A rubber track with steel cores has to be driven from inside by a toothed wheel, in mud and grit. The track's pitch is 72 mm and its cords lie 11.7 mm below the inner face. Its pockets are 42 mm long, 22 mm wide and 16 mm deep, with guide horns starting 12 mm to each side of the middle. The idler at the other end has an 80 mm radius on the same height, and the top run should lie level. The wheel bolts to a hub with a 44 mm boss, a 95 mm flange and four M10 threads on a 70 mm circle. Peak torque is 190 N m in either direction. Yearly need: 600, plus spares, since this part wears.

Eight teeth put the cords at 8 × 72 / 2π = 91.7 mm radius, so the rim comes to 80 mm and matches the idler. Grit decides the material: I cut the wheel from 15 mm wear plate of 450 HB, by laser and flat, with no machining. Being a bolted disc, it can be replaced while the hub stays.

At 15 mm thick, a tooth has 3.5 mm of room on each side in its pocket and 4.5 mm to the horns. It is 14 mm high in a 16 mm pocket and tapers to a 16 mm tip with 5 mm radii, so it enters and leaves freely. If one tooth takes the whole 2.07 kN, its root sees only about 16 MPa.

The 44.3 mm bore centres on the boss, and four 11 mm holes take the bolts. Eight 18 mm holes outside the flange let mud out. The symmetrical teeth drive equally well both ways.

The part in FreeCAD (millimetres):

```python
"""Sprocket."""

import math
import FreeCAD as App
import Part
from FreeCAD import Vector

CLEAR = {3: 3.4, 4: 4.5, 5: 5.5, 6: 6.6, 8: 9, 10: 11, 12: 13.5}  # clearance holes
TEETH, TOOTH_H, TOOTH_ROOT, TOOTH_TIP, SPROCKET_T = 8, 14, 30, 16, 15
WHEEL_R = 80  # sprocket's root and idler's rim
SPROCKET_HUB_D = 44
SPROCKET_PCD = 70


def polar(r, angle, x=0, y=0):
    return x + r * math.cos(math.radians(angle)), y + r * math.sin(math.radians(angle))


def bolt_circle(d, count=4, first=45):
    return [polar(d / 2, first + i * 360 / count) for i in range(count)]


def cylinder(r, x=0, y=0):
    return Part.makeCylinder(r, SPROCKET_T, Vector(x, y, -SPROCKET_T / 2))


points = [
    (WHEEL_R - 4, -TOOTH_ROOT / 2),
    (WHEEL_R + TOOTH_H, -TOOTH_TIP / 2),
    (WHEEL_R + TOOTH_H, TOOTH_TIP / 2),
    (WHEEL_R - 4, TOOTH_ROOT / 2),
]
profile = Part.makePolygon([Vector(x, y, -SPROCKET_T / 2) for x, y in points + points[:1]])
tooth = Part.Face(profile).extrude(Vector(0, 0, SPROCKET_T))
tip_corners = [
    e for e in tooth.Edges
    if abs(e.CenterOfMass.z) < 0.01 and e.CenterOfMass.x > WHEEL_R + TOOTH_H - 0.01
]
tooth = tooth.makeFillet(5, tip_corners)

teeth = [tooth.rotated(Vector(0, 0, 0), Vector(0, 0, 1), i * 360 / TEETH) for i in range(TEETH)]
sprocket = cylinder(WHEEL_R).multiFuse(teeth).removeSplitter()

holes = [cylinder(SPROCKET_HUB_D / 2 + 0.15)]
holes += [cylinder(CLEAR[10] / 2, x, y) for x, y in bolt_circle(SPROCKET_PCD)]
holes += [cylinder(9, x, y) for x, y in bolt_circle(2 * (WHEEL_R - 19), TEETH, 0)]  # mud holes
sprocket = sprocket.cut(Part.makeCompound(holes))

result = sprocket
Part.show(result)
```
